- Brings a gas through the end plate of a hollow beam, from the user's hose outside to a hose inside.
- The plate is steel, 3 mm thick, with a round 10.3 mm hole.
- Both hoses are rubber to ISO 3821, 6 mm bore and 12 mm outside, each held by an ear clamp about 6 mm wide.
- Gas: propane at 1.5 bar or oxygen at 7 bar; the same piece serves both. The flow path should be as wide as the hose allows, 3.5 mm at least.
- Users push hoses on and pull them off, so the piece must stay put in the plate, and a spanner must be able to hold it.
- Workshop dust and damp.
- Two in each machine, 800 a year.

Oxygen rules out metals that burn or rust in the line, and the shape is all turning. So it is free-cutting brass, C360, from 14 mm hexagon bar. Oil can catch fire in oxygen too, and any piece may end up in that line. So after turning, every piece is washed free of cutting oil, bore included, and bagged clean; a note in the model says so.

The bar's flats stay as a 5 mm collar, which seats on the plate and takes the spanner. Behind it an M10 x 1 thread passes the hole and takes a thin nut. A relief of 8.4 mm, 2 mm long, lies within the plate's thickness, so the thread runs out before the collar and the nut still pulls it tight.

Each end is a tail for the 6 mm hose. A plain neck, 6 mm wide and 11 long, gives the clamp its place. In front of it a step to 7 mm stretches the rubber and holds it, and a taper to 5.6 starts the hose.

The bore is 4 mm right through, which leaves 1 mm of wall in the neck. A wider bore would thin the part that users bend.

The two inlets are alike, and swapped hoses would send oxygen at 7 bar into the propane line. So the plate's designer is asked to mark PROPANE above the upper hole and OXYGEN above the lower, in white letters 4 mm high that start 8.5 mm above the hole's middle. There they clear the collar, whose corners reach 8.1 mm, and can be read with the hose in place. The machine isn't to be used without them. The words only warn: either tail still takes either hose.

CAD program (CadQuery, mm):

```python
"""Gas inlet."""

import math

import cadquery as cq

INLET_HEX = 14
INLET_M = 10
GAS_BORE = 4
HOSE_BORE = 6


def turned(profile):
    """A solid about z from its (diameter, z) steps."""
    points = [(0, profile[0][1]), *[(d / 2, z) for d, z in profile], (0, profile[-1][1])]
    return cq.Workplane("XZ").polyline(points).close().revolve(360, (0, 0), (0, 1))


def barb(z, way):
    """The steps of a tail for a 6 mm hose, from its root at z."""
    return [(d, z + way * along) for d, along in ((HOSE_BORE, 0), (HOSE_BORE, 11), (7, 11), (7, 12), (5.6, BARB_L))]


BARB_L, INLET_HEAD, INLET_THREAD = 17, 5, 9
INLET_OUTER = barb(INLET_HEAD, 1)
INLET_INNER = [(8.4, 0), (8.4, -2), (INLET_M, -2), (INLET_M, 0.8 - INLET_THREAD), (8.4, -INLET_THREAD), *barb(-INLET_THREAD, -1)]

# After turning: washed free of cutting oil, bore included, and bagged clean, as any piece may carry oxygen
result = (
    cq.Workplane("XY")
    .polygon(6, INLET_HEX / math.cos(math.pi / 6))
    .extrude(INLET_HEAD)
    .union(turned(INLET_OUTER))
    .union(turned(INLET_INNER))
    .faces(">Z")
    .workplane(origin=(0, 0, 0))
    .hole(GAS_BORE)
)
```
